Four capacitors, each 10 mm in diameter and 20 mm long, have to be held on a drone's bottom plate, with their wires leaving toward the nose. Over them run two battery leads, 6.5 mm thick, side by side with their centres 3.4 mm from the midline. These must be clamped here, or they would tug at solder joints further forward. One 3.6 mm cable tie comes up through holes in the plate 12.6 mm either side of the midline. Sleeves on both sides leave 27 mm of width, and signal wires pass 33 mm above the plate. The parts see constant vibration and accelerations up to 61 m/s². One per aircraft, 400 a year.

One tie should hold everything, so cans and leads are stacked into a single block. Four bores of 10.3 mm in a two-by-two pattern take the cans with glue. With 1.2 mm walls the block is 24.2 mm wide, so the tie runs straight down its sides into the plate's holes.

On top, two lips form a trough 13.3 mm wide, exactly the width over both leads as they lie. The lips are only 4.5 mm high, so that the leads stand 2 mm proud and the tie presses on them. Lips as tall as the leads are thick would not let it clamp them: they would carry its pull, and at 80 N each would bend inward by only some 0.03 mm, while the leads have 0.3 mm of play between them. The lips slope outward to guide the tie. The block is 28.7 mm high. The leads reach 30.7 mm and the tie, 1 mm thick, 31.7 mm, below the signal wires.

The block is 14 mm long, so 6 mm of each can stays free at the wire end. It is printed in PA12, which insulates the leads and needs no mould for 400 pieces.

The model, in CadQuery:

```python
"""Capacitor cradle. Four bores for the capacitors, and a trough for the main leads, which the cable tie crosses.

It stands on the plate's upper face at Z = 13, with its middle at Y = 10. The nose lies toward -Y.
"""

import cadquery as cq

PLATE_T = 4
BOTTOM_Z = 9
ARM_Z = BOTTOM_Z + PLATE_T
PRINT_PLAY = 0.3
CAPACITOR_Y = 10
CAPACITOR_D = 10
CRADLE_L, CRADLE_WALL, CRADLE_BORE = 14, 1.2, CAPACITOR_D + PRINT_PLAY
CRADLE_PITCH = CRADLE_BORE + CRADLE_WALL
CRADLE_W = 2 * CRADLE_PITCH + CRADLE_WALL
LEAD_D = 6.5
LEAD_X = 3.4
LIP_H = 4.5  # lower than the leads, so that the tie presses on them
SIDES = (1, -1)


def both_sides(points):
    return [(side * x, y) for x, y in points for side in SIDES]


def symmetric(half):
    """The closed outline of which half is the side with X above 0."""
    return half + [(-x, y) for x, y in reversed(half) if x]


def square(pitch, y=0):
    return both_sides([(pitch / 2, y - pitch / 2), (pitch / 2, y + pitch / 2)])


CAPACITORS = square(CRADLE_PITCH, ARM_Z + CRADLE_W / 2)

top, trough = ARM_Z + CRADLE_W, LEAD_X + LEAD_D / 2
half = CRADLE_W / 2
result = (
    cq.Workplane("XZ", origin=(0, CAPACITOR_Y + CRADLE_L / 2, 0))
    .polyline(symmetric([(half, ARM_Z), (half, top), (trough + CRADLE_WALL, top + LIP_H), (trough, top + LIP_H), (trough, top)]))
    .close()
    .pushPoints(CAPACITORS)
    .circle(CRADLE_BORE / 2)
    .extrude(CRADLE_L)
)
```
